The spindle slides 10 mm forward inside a deburring holder and turns with it at 15,000 rpm, carrying a burr. Measure from its rear end, in mm, drawn in. A seat ring is screwed there with an M4×8. A return spring, 7.3 bore, lies over the first 20, and a fixed wall with a 7.5 hole stops the spindle at 22.5. Ball cages roll on 10 mm from 32 to 42 and on 12 mm from 59.5 to 74.5; they fall back 5 as the spindle advances. A 2.99 cross pin at 48.5 carries spacers seated 5.5 from the axis. A felt ring wipes 16 mm at 85.5, in a 17 mm bore ending at 87.5. The nose, ending at 118.5, takes an ER11 collet, an M13×0.75 nut and a 6 mm burr shank; the nut is tightened with 12 N m. Loads: 2 N m, and 50 N sideways at 155. 1,500 yearly.

Balls and collet need hard ground faces, while the threads should stay tough. So it is turned from 16MnCr5, carburised on the journals and the collet seat only, and ground.

The diameters rise from 7 to 10, 12 and 16 mm, so both cages slide on from the rear. The steps at 42.5 and 75 mm stand 0.5 mm ahead of the cages and set them back at each return. Each journal is long enough for its cage to fall back 5 mm. The 7 mm tail guides the spring.

Flats 11 mm apart seat the spacers around the cross hole. Two more, 14 mm apart, take a spanner, so that the nut's 12 N m, six times the drive torque, doesn't go through the pin.

Behind the 8 degree collet taper a 7.5 mm bore reaches 35 mm from the nose for the burr's shank. The mouth of the M4 hole is coned as a centre for grinding.

The part in build123d (millimetres):

```python
"""Spindle, built about Z from its rear end.

Names that end in _at, and head_end, are measured from the holder's rear end, 11.5 mm behind the spindle's.
"""

from math import radians, tan
from build123d import *

edge_break = 0.3
lead_in = 0.5
root_r = 0.5  # in the corners of reliefs
drill_point = 140
centre_d, centre_angle = 4.6, 60  # centre hole for grinding
front_journal_d = 12
front_cage_at = 71
rear_journal_d = 10
rear_cage_at = 43.5
front_cage_l = 15
rear_cage_l = 10
cage_play = 0.5  # to the shoulders at each end, which set a cage back in its place at every return
race_relief_depth, race_relief_l = 0.2, 1.5  # grinding reliefs at those shoulders
pin_d = 3
pin_at = 60
pin_flats = 11
spring_fitted = 20
rod_d = 7  # the spindle's tail guides the spring over its whole length
wall_at = 31.5
wall_t = 2.5
screw_d = 4
screw_pitch = 0.7
screw_thread_l = 8
screw_hole_l = 11
spring_at = wall_at - spring_fitted
stop_at = wall_at + wall_t
head_d, head_end = 16, 108  # it runs 0.5 clear of the body's mouth, where only the wiper touches it
land_d, land_l = 15.8, 7.5
across_flats = 14
nose_neck_d, nose_neck_l, nose_at = 11.6, 2.2, 130
nose_thread = 13
seat_d, seat_angle = 11, 8  # ER11 collet seat to ISO 15488
tool_room_d, tool_room_l = 7.5, 35  # takes the burr's shank
rod_root_r = 0.2
spindle_at = spring_at
spindle_l = nose_at - spindle_at
rear_journal = stop_at - spindle_at
front_journal = rear_cage_at + rear_cage_l + cage_play - spindle_at
head = front_cage_at + front_cage_l + cage_play - spindle_at
land = head_end - spindle_at
shoulder = land + land_l
cross_hole = pin_at - spindle_at
pin_flats_end = cross_hole + pin_d
nose_ramp = (nose_thread - nose_neck_d) / 2


def rims(part, *circles):
    """The circular edges about Z at the given (z, diameter)."""
    return [e for e in part.edges().filter_by(GeomType.CIRCLE)
            if any((e.arc_center - Vector(0, 0, z)).length < 1e-3 and abs(2 * e.radius - d) < 1e-3 for z, d in circles)]


def stepped(start, *steps):
    """Half section of a stepped round from z = start; each step is (diameter, z of its end)."""
    corners = [(0, start)]
    for d, end in steps:
        corners += [(d / 2, corners[-1][1]), (d / 2, end)]
    with BuildSketch(Plane.XZ) as section:
        Polygon(*corners, (0, corners[-1][1]), align=None)
    return section.sketch


def relief(root_d, start, length):
    """Half section of an outside groove with round corners."""
    with BuildSketch(Plane.XZ) as section:
        with Locations((root_d / 2, start)):
            RectangleRounded(length, length, root_r, align=Align.MIN)
    return section.sketch


def cone(d, z, angle, way, end_d=0):
    """Half section of a taper or a drill's point: diameter d at z, narrowing to end_d toward way (1 or -1)."""
    end = z + way * (d - end_d) / 2 / tan(radians(angle / 2))
    corners = [(0, z), (d / 2, z), (end_d / 2, end)] + ([(0, end)] if end_d else [])
    with BuildSketch(Plane.XZ) as section:
        Polygon(*corners[::way], align=None)
    return section.sketch


room_end = spindle_l - tool_room_l
with BuildPart() as spindle:
    revolve(stepped(0, (rod_d, rear_journal), (rear_journal_d, front_journal), (front_journal_d, head), (head_d, land),
                    (land_d, shoulder), (nose_neck_d, shoulder + nose_neck_l)), Axis.Z)
    with BuildSketch(Plane.XZ):
        Polygon((0, shoulder + nose_neck_l), (nose_neck_d / 2, shoulder + nose_neck_l),
                (nose_thread / 2, shoulder + nose_neck_l + nose_ramp), (nose_thread / 2, spindle_l), (0, spindle_l), align=None)
    revolve(axis=Axis.Z)
    for journal_d, end in ((rear_journal_d, front_journal), (front_journal_d, head)):
        revolve(relief(journal_d - 2 * race_relief_depth, end - race_relief_l, race_relief_l), Axis.Z, mode=Mode.SUBTRACT)
    chamfer(rims(spindle, (head, head_d), (spindle_l, nose_thread)), lead_in)
    chamfer(rims(spindle, (0, rod_d), (rear_journal, rear_journal_d), (front_journal, front_journal_d), (shoulder, land_d)), edge_break)
    fillet(rims(spindle, (shoulder, nose_neck_d)), root_r)
    fillet(rims(spindle, (rear_journal, rod_d)), rod_root_r)
    # Tapped hole for the seat screw, whose mouth is the centre for grinding
    revolve(stepped(0, (screw_d, screw_thread_l), (screw_d - screw_pitch, screw_hole_l)), Axis.Z, mode=Mode.SUBTRACT)
    revolve(cone(screw_d - screw_pitch, screw_hole_l, drill_point, 1), Axis.Z, mode=Mode.SUBTRACT)
    revolve(cone(centre_d, 0, centre_angle, 1), Axis.Z, mode=Mode.SUBTRACT)
    # Collet seat, and the room behind it
    revolve(stepped(room_end, (tool_room_d, spindle_l)), Axis.Z, mode=Mode.SUBTRACT)
    revolve(cone(tool_room_d, room_end, drill_point, -1), Axis.Z, mode=Mode.SUBTRACT)
    revolve(cone(seat_d, spindle_l, 2 * seat_angle, -1, tool_room_d), Axis.Z, mode=Mode.SUBTRACT)
    # Spanner flats, and flats for the spacers
    with BuildSketch(Plane.XZ):
        with Locations((across_flats / 2, land)):
            Rectangle(land_d, land_l, align=Align.MIN)
        with Locations((pin_flats / 2, front_journal)):
            Rectangle(land_d, pin_flats_end - front_journal, align=Align.MIN)
        mirror(about=Plane.YZ)
    extrude(amount=land_d, both=True, mode=Mode.SUBTRACT)
    # Cross hole for the drive pin
    with Locations(*[Plane((side * pin_flats / 2, 0, cross_hole), z_dir=(side, 0, 0)) for side in (1, -1)]):
        CounterSinkHole(pin_d / 2, pin_d / 2 + edge_break, depth=pin_flats, counter_sink_angle=90)

result = spindle.part
```
